Four fingers of a right hand, up to 75 mm across, are strapped on this plate and swung about the knuckles by a rod. From the knuckle axis, with x along the fingers, y toward the index side and z up, the fingers rest at z -15 and are held by a 16 mm strap at x 34; the only hinge is on the index side, a 10 mm pin that clamps the plate between faces at y 55 and y 65, and the rod's M3 pin screws in from the outside at x 6.4, z -21, against a face at y 61. The fingers may press with 59 N at the strap, next to bare skin, and the yearly need is 100.

Held on one side only, the plate is a cantilever: 59 N at the middle of the fingers, about 40 mm from its root, is 2.4 Nm. A wedge suits that, 6 mm thick at the little finger and growing to 14 mm at the hinge side. The root is about 12.6 x 24 mm there and sees some 4 MPa in bending, so the little finger's sag is the real limit.

I sinter it in PA12, because plate, lever and strap slot lie in different planes and one piece saves joints in the load path. The lever is 6 mm thick with a hub out to y 65, which gives the pin two wide faces to clamp. A 4 mm hole takes an M3 insert for the rod's pin. A rounded fence beside the index finger keeps it off the lever, and the strap passes through a slot on the far side. The plate's outer edges are rounded to 2 mm. So are the fence's edges at x 25 and x 43, which the index finger lies against: with only the plate's outline rounded, they would be sharp on bare skin. The slot's upper rim is rounded to 0.5 mm, as only 3 mm of plate stands beside the slot and the outer edge's rounding takes 2 mm of that.

The model, in CadQuery:

```python
"""Finger plate. Its origin lies on the knuckle axis, and x runs along the fingers."""

import math
import cadquery as cq

KNUCKLE_BEARING = (10, 19, 7)  # 3800, double row
LEAD_IN = 0.3
GAP = 0.3  # the sintered bore's play on the pin, across the diameter
COLLAR_D = 18
HUB_R = 10
FLEXED = 20
FINGER_U, FINGER_Y, FINGER_TOP, FINGER_T, FINGER_STRAP_U = (22, 50), (-52, 61), -15, (6, 14), 34  # a wedge, thickest at its lever
STRAP_SLOT, FENCE_Y, FENCE_TOP, FENCE_R, SKIN_EDGE, RIM_EDGE = (-45, -39), 41, 6, 8, 2, 0.5
LEVER_Y = (55, 61)
CRANK = 22
CRANK_ANGLE = -93
HUB_Y = 65
TAB_W = 16


def polar(r, angle, about=(0, 0)):
    return about[0] + r * math.cos(math.radians(angle)), about[1] + r * math.sin(math.radians(angle))


def polygon(corners):
    """A polygon through (x, y) or (x, y, corner radius)."""
    outline = cq.Wire.makePolygon([cq.Vector(*c[:2]) for c in corners], close=True)
    for x, y, *r in corners:
        if r:
            corner = min(outline.Vertices(), key=lambda v: math.dist((v.X, v.Y), (x, y)))
            outline = outline.fillet2D(r[0], [corner])
    return cq.Sketch().face(outline)


def tangents(wheels):
    """The straights of a band that runs to the left round (x, y, radius). Each is start, end."""
    runs = []
    for (x0, y0, r0), (x1, y1, r1) in zip(wheels, wheels[1:]):
        heading = math.degrees(math.atan2(y1 - y0, x1 - x0) - math.asin((r1 - r0) / math.hypot(x1 - x0, y1 - y0)))
        runs.append((polar(r0, heading - 90, (x0, y0)), polar(r1, heading - 90, (x1, y1))))
    return runs


def hull(y, *wheels):
    """The outline at y round circles (x, z, radius), listed counter-clockwise."""
    runs = tangents([*wheels, wheels[0]])
    outline = cq.Workplane("XZ", origin=(0, y, 0)).moveTo(*runs[0][0])
    for (_, end), (start, _) in zip(runs, runs[1:] + runs[:1]):
        outline = outline.lineTo(*end).tangentArcPoint(start, relative=False)
    return outline.close()


LEVER_PIN = polar(CRANK, CRANK_ANGLE + FLEXED)


def under_fingers(y):
    """The height of the finger plate's underside."""
    return FINGER_TOP - FINGER_T[0] - (FINGER_T[1] - FINGER_T[0]) * (y - FINGER_Y[0]) / (FINGER_Y[1] - FINGER_Y[0])


(u0, u1), (y0, y1), low = FINGER_U, FINGER_Y, under_fingers(FINGER_Y[1]) - 1
root, strap = LEVER_Y[0] + 1, (FINGER_STRAP_U - TAB_W / 2 - 1, FINGER_STRAP_U + TAB_W / 2 + 1)

wedge = (
    cq.Workplane("YZ", origin=(u0 - 1, 0, 0))
    .placeSketch(polygon([(y0 - 1, under_fingers(y0 - 1)), (y1, under_fingers(y1), 3), (y1, FENCE_TOP, FENCE_R), (y0 - 1, FENCE_TOP)]))
    .extrude(u1 - u0 + 2)
)

slot = (
    cq.Workplane("XY", origin=(FINGER_STRAP_U, sum(STRAP_SLOT) / 2, low))
    .rect(strap[1] - strap[0], STRAP_SLOT[1] - STRAP_SLOT[0])
    .extrude(FINGER_TOP - low)
    .edges("|Z")
    .fillet(1)
)

plate = (
    cq.Workplane("XY", origin=(0, 0, low))
    .placeSketch(polygon([(u0, y0, 9), (u1 - 4, y0, 12), (u1, -22, 60), (u1, 24, 40), (strap[1] - 1, root), (u0, root)]))
    .extrude(FINGER_TOP - low)
    .intersect(wedge)
    .edges("not (|Z or >Y)")
    .fillet(SKIN_EDGE)
    .cut(slot)
    .edges(cq.selectors.NearestToPointSelector((FINGER_STRAP_U, STRAP_SLOT[1], FINGER_TOP)))
    .fillet(RIM_EDGE)  # runs on round the slot's whole upper rim
)

# beside the index finger; the wedge trims its underside and its far side
fence = (
    cq.Workplane("XY", origin=(strap[0], FENCE_Y, low - 5))
    .box(strap[1] - strap[0], y1 + 5 - FENCE_Y, FENCE_TOP - low + 5, centered=False)
    .edges()
    .fillet(SKIN_EDGE)
    .intersect(wedge)
)

lever = hull(
    LEVER_Y[0], (0, 0, HUB_R), (*LEVER_PIN, 7), (strap[0] + 1, FINGER_TOP - 7, 5), (strap[0] + 1, FENCE_TOP - 13, 4)
).extrude(LEVER_Y[0] - LEVER_Y[1])
collar = hull(LEVER_Y[1], (0, 0, COLLAR_D / 2), (strap[0] - 6, FINGER_TOP + 3, 6)).extrude(LEVER_Y[1] - HUB_Y)

bore = KNUCKLE_BEARING[0] + GAP
result = (
    plate.union(fence)
    .union(lever)
    .union(collar)
    .copyWorkplane(cq.Workplane("ZX", origin=(0, HUB_Y, 0)))
    .pushPoints([(0, 0)])
    .cskHole(bore, bore + 2 * LEAD_IN, 90, HUB_Y - LEVER_Y[0])
    .copyWorkplane(cq.Workplane("ZX", origin=(0, LEVER_Y[1], 0)))
    .pushPoints([(LEVER_PIN[1], LEVER_PIN[0])])
    .hole(4, 6)
)
```
